- This cam closes a circuit breaker by lifting a lever onto its latch, then runs clear. 1,000 a year, 10,000 cycles each.
- Datum: the cam shaft's axis, x right, z up. The shaft turns anticlockwise.
- The lever pivots at (-64, -33) and carries a 35 mm roller on a 51 mm arm, which rests at 53 degrees from +x.
- Lift: 29 degrees anticlockwise between 189 and 298 degrees of shaft turn; hold to 310; lower by 1.1 degrees up to 328; then leave the roller free to fall back.
- The lever resists most in the last fifth of its lift, ending at 590 N m. Roller load 12 kN; shaft torque up to 150 N m.
- Shaft 25 mm, with keys 8 mm wide standing 3 mm proud, at 240 degrees from +x when the shaft's turn is 0.
- Lever cheeks stand 19.4 mm apart round the cam; while the lever rests, their edges pass 18.3 mm from the cam shaft's axis. The hub may run from 12 mm in front of their middle to 18 mm behind it.
- A neighbouring collar limits the radius to 48 mm.

The last part of the lift is the hardest, so the track is flattest there: the final tenth takes 37 of the 109 degrees. The lever then turns about 0.1 degree for each degree of the shaft, and 590 N m asks only some 60 N m of it.

The track grows from 16.7 to 42 mm radius. It is 14 mm wide, leaving 2.7 mm to each cheek. At the crest, 12 kN on that width gives about 1,600 MPa. If the breaker is closed on a standing trip, the latch does not hold, and the roller crosses the 4 mm nose with the same load: about 3,100 MPa. Hardened roller tracks bear up to 4,000 MPa at rest, so the cam is 16MnCr5, case hardened. It is milled from a block with track and bore in one set-up, which keeps the lift true to the shaft. The bore is ground after hardening.

Behind the nose the outline is hollowed, so that the roller can drop back.

The hub is 30 mm long. At 150 N m the key's side carries 12 kN / (3 x 30) = 133 MPa. A round 32 mm hub would be cut through by the keyway's corners, so it bulges there and keeps 5.7 mm of steel over the keyway's floor and 4.0 mm at its corners. The bulge reaches 21.5 mm from the axis, but it passes the cheeks only while the lever is lifted and their edges are over 30 mm away.

The model, in CadQuery:

```python
"""Closing cam. Behind its nose it is hollow, so that the roller has room to fall back.

Drawn round its shaft's axis at turn 0: y here is the brief's z, and z runs along the shaft toward the viewer.
CRANK, MAIN and CAM are places in the breaker's side view. The charging shaft carries the cam, the main shaft
the lever; a coupler and a link tie the lever to the cranks under the breaker's poles.
"""

import math
import cadquery as cq


def polar(radius, angle):
    return cq.Vector(radius * math.cos(math.radians(angle)), radius * math.sin(math.radians(angle)))


def heading(way):
    return math.degrees(math.atan2(way.y, way.x))


def swung(point, angle):
    return polar(point.Length, heading(point) + angle)


def acos(ratio):
    return math.degrees(math.acos(ratio))


O = cq.Vector(0, 0)
EDGE = 0.5
CRANK = cq.Vector(-41, 84)  # pivot, from the pole's axis
CRANK_SWING = 30
CRANK_ARM = 42
CRANK_ANGLE = -82
LINK_PIN = CRANK + polar(CRANK_ARM, CRANK_ANGLE)
LINK_RISE = 5.5  # of its last span, which lies in line with the coupler when the breaker is closed
MAIN = cq.Vector(658, 100)
SHAFT_D = 25
SMALL_HUB_D = 32
MAIN_ARM = 42
MAIN_ANGLE = -104
COUPLER_L = 137
MAIN_PIN = MAIN + polar(MAIN_ARM, MAIN_ANGLE)
LINK_END = cq.Vector(MAIN_PIN.x - math.sqrt(COUPLER_L**2 - (MAIN_PIN.y - LINK_PIN.y - LINK_RISE) ** 2), LINK_PIN.y + LINK_RISE)


def main_turn(crank_turn):
    """How far the main shaft turns for a turn of the pole cranks."""
    reach = LINK_END + polar(CRANK_ARM, CRANK_ANGLE + crank_turn) - polar(CRANK_ARM, CRANK_ANGLE) - MAIN
    return heading(reach) + acos((MAIN_ARM**2 + reach.Length**2 - COUPLER_L**2) / (2 * MAIN_ARM * reach.Length)) - MAIN_ANGLE


MAIN_SWING, OVERLIFT = main_turn(CRANK_SWING), 0.8  # degrees; the cam lifts so far past the latched place, 1.6 mm at the latch (112 mm from the pivot), so that the latch can drop in
CAM_ROLLER = polar(51, 53)
CAM_ROLLER_D = 35
CAM = cq.Vector(722, 133)
CAM_T = 14
CAM_HUB_Y = (-12, 18)
CAM_KEY_W = 8
CAM_KEYWAY_DEPTH = 3.3
CAM_KEY_ANGLE = 240
CHARGED, CAM_FALL, CAM_DROP, LET_DOWN = 188, 310, 328, 1.1  # turns of the charging shaft; between the last two the cam lowers the main lever onto its latch
CAM_LAW = [(189, 0), (193, 0.5), (230, 1), (240, 1), (262, 0.2), (286, 0.17), (298, 0)]  # turn, share of the steepest rise: it follows the spring's torque, and is flat once the contacts touch
CAM_RISE = (CAM_LAW[0][0], CAM_LAW[-1][0])
CAM_NOSE_R, CAM_NOSE = 4, 334  # in a close on a standing trip the roller goes over the nose with 12 kN: 3100 MPa
CAM_HOLLOW_R = CAM_ROLLER_D / 2 + 4
CAM_ROOT_R = 5


def arm(a, ra, b, rb, z):
    """A lever's outline through two round eyes (centre, radius), joined by their tangents."""
    way, spread = heading(b - a), acos((ra - rb) / (b - a).Length)
    a1, a2, b1, b2 = (p + polar(r, way + s * spread) for p, r in ((a, ra), (b, rb)) for s in (1, -1))
    return (
        cq.Workplane("XY", origin=(0, 0, z))
        .moveTo(a2.x, a2.y)
        .lineTo(b2.x, b2.y)
        .threePointArc(b + polar(rb, way), b1)
        .lineTo(a1.x, a1.y)
        .threePointArc(a - polar(ra, way), a2)
        .wire()
    )


def cam_rise(turn, law=CAM_LAW):
    """The area under a cam's law, up to that turn."""
    spans = [(min(turn, b) - a, low, (high - low) / (b - a)) for (a, low), (b, high) in zip(law, law[1:]) if turn > a]
    return sum(run * (low + gain * run / 2) for run, low, gain in spans)


def cam_lift(turn):
    """The main shaft's turn at that turn of the charging shaft: the rise, a dwell, and the let-down."""
    return (MAIN_SWING + OVERLIFT) * cam_rise(turn) / cam_rise(CAM_FALL) - LET_DOWN * (max(turn - CAM_FALL, 0) / (CAM_DROP - CAM_FALL)) ** 2


def cam_point(turn, pivot=MAIN, follower=CAM_ROLLER, radius=CAM_ROLLER_D / 2, lift=cam_lift):
    """Where a round follower touches its cam, in the cam's own frame."""
    centre = lambda t: swung(pivot + swung(follower, lift(t)) - CAM, -t)
    return centre(turn) + polar(radius, heading(centre(turn + 0.01) - centre(turn - 0.01)) - 90)


def cam_hub():
    """It bulges over the keyway, where the main lever leaves room."""
    return arm(O, SMALL_HUB_D / 2, polar(12, CAM_KEY_ANGLE), 9.5, -CAM_HUB_Y[1]).extrude(CAM_HUB_Y[1] - CAM_HUB_Y[0])


track = [cam_point(CAM_RISE[0] + (CAM_NOSE - CAM_RISE[0]) * k / 70) for k in range(71)]
nose = track[-1]
base_r = track[0].Length
root = polar(base_r, heading(nose) + 12)
flank = cq.Edge.makeSpline(track)

# centre of the hollow between nose and root
chord = nose - root
hollow = (nose + root) * 0.5 + polar(math.sqrt(CAM_HOLLOW_R**2 - (chord.Length / 2) ** 2), heading(chord) - 90)


def nose_centre(share):
    """Centre of a nose round that touches the flank at that share of its length."""
    return flank.positionAt(share) + polar(CAM_NOSE_R, heading(flank.tangentAt(share)) - 90)


# the nose round touches both the flank and the hollow
low, high = 0.5, 1.0
for _ in range(50):
    share = (low + high) / 2
    if (nose_centre(share) - hollow).Length > CAM_HOLLOW_R + CAM_NOSE_R:
        low = share
    else:
        high = share
nose_end = hollow + polar(CAM_HOLLOW_R, heading(nose_centre(share) - hollow))
flank = flank.trim(flank.paramAt(0.0), flank.paramAt(share))

# the root round touches both the hollow and the base circle
to_base, to_hollow = base_r + CAM_ROOT_R, CAM_HOLLOW_R - CAM_ROOT_R
root_centre = polar(
    to_base,
    heading(hollow) + acos((to_base**2 + hollow.Length**2 - to_hollow**2) / (2 * to_base * hollow.Length)),
)
root_start = hollow + polar(CAM_HOLLOW_R, heading(root_centre - hollow))
root_end = polar(base_r, heading(root_centre))

half = (
    cq.Workplane("XY")
    .add(flank)
    .toPending()
    .radiusArc(nose_end, CAM_NOSE_R)
    .radiusArc(root_start, -CAM_HOLLOW_R)
    .radiusArc(root_end, -CAM_ROOT_R)
    .threePointArc(cam_point(CHARGED / 2), track[0])
    .wire()
    .extrude(CAM_T / 2)
)
cam = half.union(half.translate((0, 0, -CAM_T / 2))).union(cam_hub())

# the hub's foot on both sides of the disc
feet = [e for f in cam.faces("|Z").vals() for w in f.innerWires() for e in w.Edges()]
cam = cam.newObject(feet).fillet(EDGE)

# a bore along z with a lead-in at each mouth
hub_l = CAM_HUB_Y[1] - CAM_HUB_Y[0]
bore = cq.Workplane("XY", origin=(0, 0, -CAM_HUB_Y[1])).circle(SHAFT_D / 2).extrude(hub_l)
cam = (
    cam.cut(bore)
    .edges("%CIRCLE")
    .filter(lambda e: abs(2 * e.radius() - SHAFT_D) < 0.15)
    .chamfer(EDGE)
)

keyway = (
    cq.Workplane("XY", origin=(0, 0, -CAM_HUB_Y[1]))
    .box(SHAFT_D / 2 + CAM_KEYWAY_DEPTH, CAM_KEY_W, hub_l, centered=(False, True, False))
    .rotate((0, 0, 0), (0, 0, 1), CAM_KEY_ANGLE)
)
result = cam.cut(keyway)
```
